A 50 t floor cart needs the upright plate that carries its deck lengthwise, just inboard of a driven wheel; 60 a year, indoors. Measured from the deck's middle (x) and the floor (z), it meets the deck's underside at z 728, the front plate at x -1978, a bulkhead at x 943 and a bottom flange whose lower face is at z 215. The wheel's axle is at x -1200, z 280. Over it sits a bent saddle for the bearing housing: two legs at right angles, falling at 45° from a crown of 40 mm outer radius, their outer faces 155.5 mm from the axle. An M24 bolt passes each leg 170 mm down from the point nearest the axle and stands 38 mm out, with a 36 mm nut to be tightened. The saddle pushes up with 100 kN, and the deck's overhang puts 10 kN m into the plate above the axle.

The plate has to pass a wheel's load into the deck and still leave room for the saddle and its nuts.

It is one flat piece of 15 mm S235, 2921 x 513 mm, cut by laser, which makes the long edges, the notch and the nut windows in one setting. The notch follows the saddle's outside, with the same 40 mm radius at the crown, so the saddle can be welded in along its whole bend. Its top lies 203 mm above the axle and leaves 245 mm of plate. There the overhang's moment alone gives 10 kN m / (15 × 245²/6) = 67 MPa.

At each bolt a window 80 mm wide reaches 66 mm beyond the saddle's face. That leaves 28 mm past the bolt's end and room for a spanner round the nut. The windows' corners have 12 mm radii, so they don't start cracks. The lower edge ends flush with the bottom flange.

CAD program (CadQuery, mm):

```python
"""Inner web, drawn flat: x is measured from the deck's middle, and y is the height above the floor (the brief's z)."""

import cadquery as cq

DECK_L = 4000
DECK_Z = 740
PLATE_T = 12
WEB_T = 15
UNDER_Z = DECK_Z - PLATE_T
SKIRT_Z = 215
END_X = DECK_L / 2 - 10
INNER_X = END_X - PLATE_T
AXLE_X = -1200
TYRE_D = 560
AXLE_Z = TYRE_D / 2
SEAT = 138
SADDLE_R = 25
SHIM_T = 2.5
SADDLE_IN = SEAT + SHIM_T
SADDLE_OUT = SADDLE_IN + WEB_T
EAR_BOLT = 170
SWIVEL_X = 1468
BLOCK_HALF = INNER_X - SWIVEL_X
BULKHEAD_X = SWIVEL_X - BLOCK_HALF - WEB_T  # the bulkhead's face that this plate meets


def rounded_block(x, y, w, h, r):
    return (
        cq.Workplane("XY", origin=(x, y, 0))
        .rect(w, h)
        .extrude(WEB_T)
        .edges("|Z")
        .fillet(r)
    )


def saddle_notch():
    """What a web loses to its saddle, with a window for each housing nut; the axle is the origin."""
    return (
        rounded_block(SADDLE_OUT - 400, SADDLE_OUT - 400, 800, 800, SADDLE_R + WEB_T)
        .union(rounded_block(-EAR_BOLT, SADDLE_OUT, 80, 132, 12))
        .union(rounded_block(SADDLE_OUT, -EAR_BOLT, 132, 80, 12))
        .rotate((0, 0, 0), (0, 0, 1), 45)
    )


x0 = -INNER_X
x1 = BULKHEAD_X
t = WEB_T

notch = saddle_notch()
plate = (
    cq.Workplane("XY", origin=(x0, SKIRT_Z, 0))
    .box(x1 - x0, UNDER_Z - SKIRT_Z, t, centered=False)
    .cut(notch.translate((AXLE_X, AXLE_Z, 0)))
)

result = plate
```
